- Floor and lower side walls for the front of a 2U rack server, indoors; 100,000 a year.
- Datum (mm): x from centre, y back from rack face, z up from underside.
- Rear chassis: floor starts at y 180; 1 mm walls lap this part's outside, x ±216. 3 mm rivets at (y, z) 56,62; 187,11; 195,46.
- Ear brackets outside, bending outward at y −1 to 0: rivets 14,12; 14,53.
- Drive cage, left wall: rivets y 30, 80; z 26.5, 62.5.
- Floor rivets (x, y): screen −180, −100, 0, 120 at 9; dividers −57, 73 at 30, 90; tie strap ±60, ±180 at 173.
- Top panel's flanges end at z 71.3 on the same wall line.
- Users touch the front edge, which runs under the ears: x ±239, y −22.
- A 54 mm wide tag slides out at x 183.5, underside z 3.1.
- Rail studs, 4 mm shank, y 97, z 31: 150 N down each.

This is a channel stamped from 1 mm galvanised steel, which needs no paint indoors. At a rail stud the sheet sees 150 / (4 × 1) = 38 MPa in bearing, so 1 mm is enough.

The floor stops at y 179.9, just short of the next floor. The walls run on to y 201, so that the rivets at 187 and 195 have metal to hold. Walls 71 mm high leave 0.3 mm below the top panel's flanges.

In front, the floor narrows to ±214 for 2 mm, so that the bends up to the walls end free and don't tear, then widens to ±239. Its edge is folded back into an open hem 3.6 mm high. Hands meet a round bend, and the long lip is stiffer. The hem is interrupted for 55 mm to let the tag through, and two pressed skids reach z 3 to carry it. In that gap fingers that work the tag can meet the floor's cut edge, at y −20, and the ends of the hem. Left as cut, these would be sharp, so they are coined by 0.2 mm on both faces, in the flat blank, and so are the hem's outer ends, round the bend and along the upper leg. The floor's side edges, from y −20 back, stay as cut, close inside the ears' outer walls.

Floor and cage rivets sit in countersinks. Nothing then stands out below, or under the lapping wall.

The model, in CadQuery:

```python
"""Front shell."""

import cadquery as cq

T, BEND_R, HEM_R = 1, 1, 0.8  # chassis sheet, its inside radii
COIN = 0.2  # break of handled sheet edges
HEM = 2 * (T + HEM_R)
TUB_X = 217
SHELL_X = TUB_X - T
INNER_X = TUB_X - 2 * T
SHELL_SEAM = 180
SHELL_TOP = 71
RAIL_STUD_Y, RAIL_STUD_Z = (97, 298, 448, 635), 31
RIVET_HOLE = 3.1
RIVET_HEAD = 5.4
STRAP_RIVET = 7
EAR_X = 241
EAR_Y = -22
CHEEK_X = 239.2
CAGE_X = -140.5
BAY_Z = 44.5
DIMPLE_Y, DIMPLE_DZ, DIMPLE_X = (30, 80), 18, INNER_X + CAGE_X
DIVIDER_X, DIVIDER_RIVET, DIVIDER_RIVET_Y = (CAGE_X + DIMPLE_X, 64), 9, (30, 90)
TAG_X = 183.5
TAG_HALF = 27
LAP_RIVETS = [(56, 62), (187, 11), (195, 46)]
CORE_RIVETS = [(14, 12), (14, 53)]
CAGE_RIVETS = [(y, BAY_Z + s * DIMPLE_DZ) for y in DIMPLE_Y for s in (-1, 1)]
FRONT_FOOT_RIVETS = [(x, 9) for x in (-180, -100, 0, 120)]
DIVIDER_FOOT_RIVETS = [(x + DIVIDER_RIVET, y) for x in DIVIDER_X for y in DIVIDER_RIVET_Y]
SEAM_RIVETS = [(x, SHELL_SEAM - STRAP_RIVET) for x in (-180, -60, 60, 180)]


def block(x, y, z):
    """A box between limits."""
    return cq.Workplane("XY", origin=(x[0], y[0], z[0])).box(
        x[1] - x[0], y[1] - y[0], z[1] - z[0], centered=False
    )


def hem(x, edge, leg=6):
    """An open hem on the level sheet: edge is its y, its legs run towards +y."""
    end, bend, middle = edge + leg, edge + HEM / 2, HEM / 2
    return (
        cq.Workplane("YZ", origin=(x[0], 0, 0))
        .moveTo(end, 0)
        .lineTo(bend, 0)
        .threePointArc((edge, middle), (bend, HEM))
        .lineTo(end, HEM)
        .lineTo(end, HEM - T)
        .lineTo(bend, HEM - T)
        .threePointArc((edge + T, middle), (bend, T))
        .lineTo(end, T)
        .close()
        .extrude(x[1] - x[0])
    )


def wall_countersinks(body, x, way, points, hole=RIVET_HOLE, d=RIVET_HEAD, cone=120):
    """Countersinks at (y, z) points of the wall face at x that looks along way."""
    face = cq.Plane(origin=(x, 0, 0), xDir=(0, way, 0), normal=(way, 0, 0))
    return (
        body.copyWorkplane(cq.Workplane(face))
        .pushPoints([(way * y, z) for y, z in points])
        .cskHole(hole, d, cone, depth=T)
    )


end, lap = SHELL_SEAM - 0.1, SHELL_SEAM + 21

# bent sheet
shell = block((-SHELL_X, SHELL_X), (0, lap), (0, SHELL_TOP)).edges("|Y and <Z").fillet(BEND_R + T)
shell = shell.cut(
    block((-INNER_X, INNER_X), (-1, lap + 1), (T, SHELL_TOP + 5)).edges("|Y and <Z").fillet(BEND_R)
)
shell = shell.cut(block((-EAR_X, EAR_X), (end, lap + 1), (-1, 4)))

# front flange
neck_x, flange_x = SHELL_X - T - BEND_R, CHEEK_X - 0.2
shell = shell.union(block((-neck_x, neck_x), (-2, 0), (0, T)))
lip = block((-flange_x, flange_x), (EAR_Y + 2, -2), (0, T))
shell = shell.union(lip.edges("|X and <Y").chamfer(COIN))  # bare only in the tag's gap; the hems fill the rest
for x in (-flange_x, TAG_X - TAG_HALF - 0.5), (TAG_X + TAG_HALF + 0.5, flange_x):  # the tag passes between
    shell = shell.union(hem(x, EAR_Y).faces("|X").edges("not |Z").chamfer(COIN))

# skids of the tag: flat-topped forms with walls at 45 degrees
h, length, width = 2, 24, 3
outline = cq.Sketch().rect(width + 2 * h, length + 2 * h).vertices().fillet(h + 0.5)
form = cq.Workplane("XY").placeSketch(outline).extrude(h, taper=45)
for x in (TAG_X - TAG_HALF + 3, TAG_X + TAG_HALF - 3):
    shell = shell.union(form.translate((x, 35, T))).cut(form.translate((x, 35, 0)))

# rivet holes through both walls
shell = shell.cut(
    cq.Workplane("YZ")
    .pushPoints(LAP_RIVETS + CORE_RIVETS)
    .circle(RIVET_HOLE / 2)
    .extrude(TUB_X, both=True)
)

# countersinks from outside
shell = wall_countersinks(shell, -SHELL_X, -1, CAGE_RIVETS)
underside = cq.Plane(origin=(0, 0, 0), xDir=(1, 0, 0), normal=(0, 0, -1))
shell = (
    shell.copyWorkplane(cq.Workplane(underside))
    .pushPoints([(x, -y) for x, y in FRONT_FOOT_RIVETS + DIVIDER_FOOT_RIVETS + SEAM_RIVETS])
    .cskHole(RIVET_HOLE, RIVET_HEAD, 120, depth=T)
)

# rail studs, countersunk from inside
for s in (-1, 1):
    shell = wall_countersinks(shell, s * INNER_X, -s, [(RAIL_STUD_Y[0], RAIL_STUD_Z)], 4, 5.4, 90)

result = shell
```
